Design the lid over the electronics of a joint drive on a walking exoskeleton. Each machine has four drives, so 400 lids a year.

Measure from the flat seat on the motor housing, which is 92 mm in outside diameter. Inside the seat a spigot of 85.9 mm rises 4 mm. An aluminium carrier of the same diameter continues from 4 to 9 mm, with three radial M3 threads at 6.5 mm height, at 30, 150 and 270°. Above it a circuit board of 85 mm diameter and its plugs reach 17.8 mm.

The lid must seal against sweat and wiping, with an 86 × 1.5 mm O-ring at the seat. It comes off for service without disturbing any wiring. It is also the widest point of the machine and will meet door frames, so every millimetre of height counts and there should be no sharp edges.

A round lid that must seal and take knocks is a lathe job, and 400 a year would not repay a mould. I turn it from 6061 and anodise it.

It is 92 mm across, flush with the housing, and 20 mm high. The end is 1.5 mm thick, so the roof lies at 18.5 mm, 0.7 mm above the tallest plug. The bore is 86 mm, which centres the lid on the spigot with 0.1 mm of play and leaves a 3 mm wall.

At the mouth a step 2 mm wide and 1.2 mm deep holds the O-ring. Closing the lid on its seat squeezes the 1.5 mm cord by a fifth. Three countersunk M3 holes go through the side wall into the carrier, so no screw adds height; they are drilled in a jig. These holes open into the lid above the O-ring at the seat, so each takes a countersunk sealing screw, M3 × 8 with an O-ring under its head; a plain screw would let sweat in. The outer edge has a 3 mm radius for door frames and hands. Nothing is mounted in the lid, so it lifts off free.

The part in CadQuery (millimetres):

```python
"""Motor cap. A lid with nothing wired to it.

z runs outward along the drive's axis, and the seat on the motor housing lies at z = 90.
"""

import math
import cadquery as cq

CLEAR = {2.5: 2.7, 3: 3.4, 4: 4.5, 5: 5.5, 6: 6.6}
SUNK_HEAD = 2.24  # ISO 10642, times the thread


def polar(radius, angle):
    return (radius * math.cos(math.radians(angle)), radius * math.sin(math.radians(angle)))


CAP_D = 92
CAP_BORE = 86
CAP_END = 1.5
CAP_FOOT = 90
CAP_TOP = 110
CAP_R = 3
BRAKE_TOP = 94
CARRIER_TOP = 99
CAP_SCREW_ANGLES = (30, 150, 270)
CAP_SCREW_Z = (BRAKE_TOP + CARRIER_TOP) / 2
ORING_ROOM = 2
ORING_STEP = 1.2


def radial(radius, angle, z):
    return cq.Plane(origin=(*polar(radius, angle), z), normal=(*polar(1, angle), 0))


MOTOR_CAP = [
    (CAP_BORE / 2 + ORING_ROOM, CAP_FOOT),
    (CAP_D / 2 - 0.3, CAP_FOOT),
    (CAP_D / 2, CAP_FOOT + 0.3),
    (CAP_D / 2, CAP_TOP),
    (0, CAP_TOP),
    (0, CAP_TOP - CAP_END),
    (CAP_BORE / 2 - 0.5, CAP_TOP - CAP_END),
    (CAP_BORE / 2, CAP_TOP - CAP_END - 0.5),
    (CAP_BORE / 2, CAP_FOOT + ORING_STEP + 0.3),
    (CAP_BORE / 2 + 0.3, CAP_FOOT + ORING_STEP),
    (CAP_BORE / 2 + ORING_ROOM, CAP_FOOT + ORING_STEP),
]
CAP_SCREWS = [radial(CAP_D / 2, angle, CAP_SCREW_Z) for angle in CAP_SCREW_ANGLES]

cap = (
    cq.Workplane("XZ")
    .polyline(MOTOR_CAP)
    .close()
    .revolve(360, (0, 0, 0), (0, 1, 0))
    .edges(">Z")
    .fillet(CAP_R)
)
for screw in CAP_SCREWS:
    cap = (
        cap.copyWorkplane(cq.Workplane(screw))
        .pushPoints([(0, 0)])
        .cskHole(CLEAR[3], SUNK_HEAD * 3, 90, depth=5)
    )

result = cap
```
